- A gardener hooks one finger through this piece to draw a staked plant cover out of the soil.
- The finger, in a thick glove, measures 22 mm. The pull is up to 100 N.
- It hangs in a fixed eye of 2.5 mm round wire. Measured from the crown plate under the eye, the inside of the eye's top is at 10.5 mm; the eye is 5 mm wide inside.
- Netting surrounds the eye, with its outer side about 6 mm above the plate. Let go, the piece should drop and lie on it.
- It must not come out of the eye.
- Rain and sun; it is coated while hanging in the eye.
- Needed: 60,000 a year.

A closed hoop can't leave the eye and has no end to catch a glove. It is closed round a mandrel and butt-welded, then laid in place before the eye goes over it.

The middle radius is 15.5 mm, which gives a 28 mm bore. The eye's wire takes 2.5 mm of that in use, so the finger gets 25.5 mm before coating.

The wire has to pass between the netting at 6 mm and the eye's top at 10.5 mm. At 3 mm it does so with more than 1 mm to spare, and has 2 mm of play across the eye, so the coat won't lock it.

Pulled across its diameter, the hoop bends with 0.318 × 100 × 15.5 = 493 N mm. That is 186 MPa in 3 mm wire; S355 yields at 355.

The part in CadQuery (millimetres):

```python
"""Lifting ring, lying flat. The origin is the middle of the hoop, not the crown plate."""

import cadquery as cq

WIRE = 3
LIFT_R = 15.5
radius = LIFT_R

result = (
    cq.Workplane("XZ")
    .center(radius, 0)
    .circle(WIRE / 2)
    .revolve(360, (-radius, 0, 0), (-radius, 1, 0))
)
```
